We need the member that closes a switchgear cell's front above the door and carries the wiring duct. Take x from the cell's centreline, y back from its front, z from the floor.

- Front posts: their outer strips run up to z 1,860 and leave x ±458 free between them. Below z 1,779.5 their faces reach in to x ±355, and their door rebates, at y 24-26, to x ±332.
- Corner plates: flat against the back of the front sheet at both ends, in to x ±370. Their rivet holes for this member are at x ±385 and ±445, z 1,795 and 1,845.
- Duct: stands on top at z 1,860, from y 0 to 102, and weighs about 12 kg. Its rivet holes are at x ±140 and ±420, y 25.
- Door: flush in front, top edge at z 1,776, upper flange 19 deep. Cover the gap above it from behind, so that fault gas is kept from the operator.
- Tag: goes on the front, and needs two 5 mm holes at x ±10, z 1,798.

Leave the doorway clear below z 1,569. Any metal piece must be within 0.1 ohm of earth. 600 a year, for unheated rooms.

A single folded strip can carry the duct and cover the gap above the door. It is turret punched from 2 mm galvanised DX51D, whose bare zinc lets the joints conduct.

The front face is 80 mm high and 915 long, which leaves 0.5 mm to each post strip. At the top a 50 mm flange takes the duct, with four rivet holes. At the bottom the sheet steps back 24 mm and drops 23 mm as a rebate, so it overlaps the door's top edge by 19 mm from behind.

The rebate alone does not keep fault gas from the operator: the door's flange ends 5 mm in front of the rebate, and gas can pass round it and out through the 4 mm gap above the door. So a silicone sponge strip 8 mm thick and 15 wide is stuck to the rebate's front, tight under the step, once the header is riveted to the posts. The shut door squeezes it to 5 mm. It runs from x 329, where it clears the door's hinged flange as the door opens beyond 90 degrees, and on over the left post's rebate to x -349. It must end there, because the door's free flange is 24 deep and shuts on the bare rebate just beyond.

On the right, the door's hinged flange swings to within 1.6 mm of the post's rebate and would crush the sponge. So the gap stays open from x 329 to 355, as does the slit down the door's hinge side, and fault gas can still reach the operator there. The right post's designer is asked for a soft seal to close both. It has 4 mm to fill above and beside the shut door, and must fold to 1.7 mm beside it as the door turns. Toward the front it must fold flatter still, to 0.4 mm at y 4, because the fully open door lies on the post's front bend. It must touch the hinged flange within 7 mm of the front, because the flange is cut back to that depth at the hinges. An internal arc test of the equipped cell must then show that it all holds.

The ends are cut in steps: the rebate stops at x ±331.5, between the posts' rebates, and the face runs on flat over the corner plates, with four rivet holes an end.

If all 120 N of the duct sat at mid-span, the moment would be 120 x 915 / 4 = 27,450 N·mm. The face alone, less a 5 mm hole, has about 2,000 mm³ and would see 14 N/mm².

The model, in OpenSCAD, shows the folded sheet without its sponge strip:

```openscad
// Header, drawn upside down: z = 0 is its top, at 1,860 from the floor, and z runs down.
// A silicone sponge strip, 8 thick and 15 wide, is stuck to the rebate's front once the header is riveted to the posts.

$fn = 96;

WIDTH = 1000;
HEIGHT = 2080;
HALF = WIDTH / 2;
T = 2;
BEND_R = 2;
SEAM = 0.5;  // between edges that butt
EAR = BEND_R + T + 1;  // a flat ear or a relief keeps this far from the outside of a bend
RIVET_HOLE = 5;
SIDES = [-1, 1];
BACK = [-90, 0, 0];  // rotations that point z along a hole's axis
UP = [0, 0, 0];
POST_FACE = 145;
POST_STRIP = 42;
REVEAL = 24;
REBATE = 23;
POST_D = 50;
DOORWAY_X = HALF - POST_FACE;
HEADER_H = 80;
MARGIN = 15;  // rivet to edge
CORNER_COLUMNS = [MARGIN, 55, 115];
TAG_PITCH = 20;
HEADER_TAG = 62;
TRAY_RIVETS = [for (x = [-420, -140, 140, 420]) [x, POST_D / 2, 0]];
eps = 0.01;

function unit(v) = v / norm(v);

// Points of a right-angled corner p, rounded to radius r, between its neighbours a and b.
function rounded(a, p, b, r) =
    let (u = unit(a - p), v = unit(b - p), steps = $fn / 4)
    r == 0 ? [p] :
    [for (i = [0 : steps])
        let (angle = 90 * i / steps)
        p + r * (u * (1 - sin(angle)) + v * (1 - cos(angle)))];

// Section of a folded sheet, from its corners as [x, y, radius].
module folded(corners) {
    n = len(corners);
    points = [for (c = corners) [c[0], c[1]]];
    polygon([for (i = [0 : n - 1])
        each rounded(points[(i + n - 1) % n], points[i], points[(i + 1) % n], corners[i][2])]);
}

// Round holes through the one wall that each point lies on.
module holes(d, axis, points) {
    for (p = points)
        translate(p) rotate(axis) cylinder(d = d, h = 4 * T, center = true);
}

module block(xs, ys, zs) {
    translate([min(xs), min(ys), min(zs)])
        cube([abs(xs[1] - xs[0]), abs(ys[1] - ys[0]), abs(zs[1] - zs[0])]);
}

// Rivets at one end of the header, inward from the cell's side and down from the header's top.
function corner_rivets(height) =
    [for (x = [CORNER_COLUMNS[1], CORNER_COLUMNS[2]], z = [MARGIN, height - MARGIN]) [x, z]];

// The header before the holes for duct and tag, its upper flange on z = 0 and its rebate toward the doorway.
module front_member(height) {
    end = HALF - POST_STRIP - SEAM;
    reveal_end = DOORWAY_X - SEAM;
    difference() {
        union() {
            difference() {
                rotate([90, 0, 90])
                    linear_extrude(height = 2 * end, center = true)
                        folded([
                            [REVEAL, height + REBATE, 0],
                            [REVEAL, height, BEND_R],
                            [0, height, BEND_R + T],
                            [0, 0, BEND_R + T],
                            [POST_D, 0, 0],
                            [POST_D, T, 0],
                            [T, T, BEND_R],
                            [T, height - T, BEND_R],
                            [REVEAL + T, height - T, BEND_R + T],
                            [REVEAL + T, height + REBATE, 0]
                        ]);
                for (s = SIDES) {
                    block([s * (reveal_end - REBATE), s * HALF], [REVEAL + T - EAR, POST_D], [EAR, HEIGHT]);
                    block([s * reveal_end, s * HALF], [-eps, POST_D], [height - EAR, HEIGHT]);
                }
            }
            for (s = SIDES)
                block([s * (reveal_end + T), s * end], [0, T], [height - EAR - eps, height]);
        }
        for (s = SIDES)
            holes(RIVET_HOLE, BACK, [for (p = corner_rivets(height)) [s * (HALF - p[0]), 0, p[1]]]);
    }
}

difference() {
    front_member(HEADER_H);
    holes(RIVET_HOLE, UP, TRAY_RIVETS);
    holes(RIVET_HOLE, BACK, [for (s = SIDES) [s * TAG_PITCH / 2, 0, HEADER_TAG]]);
}
```
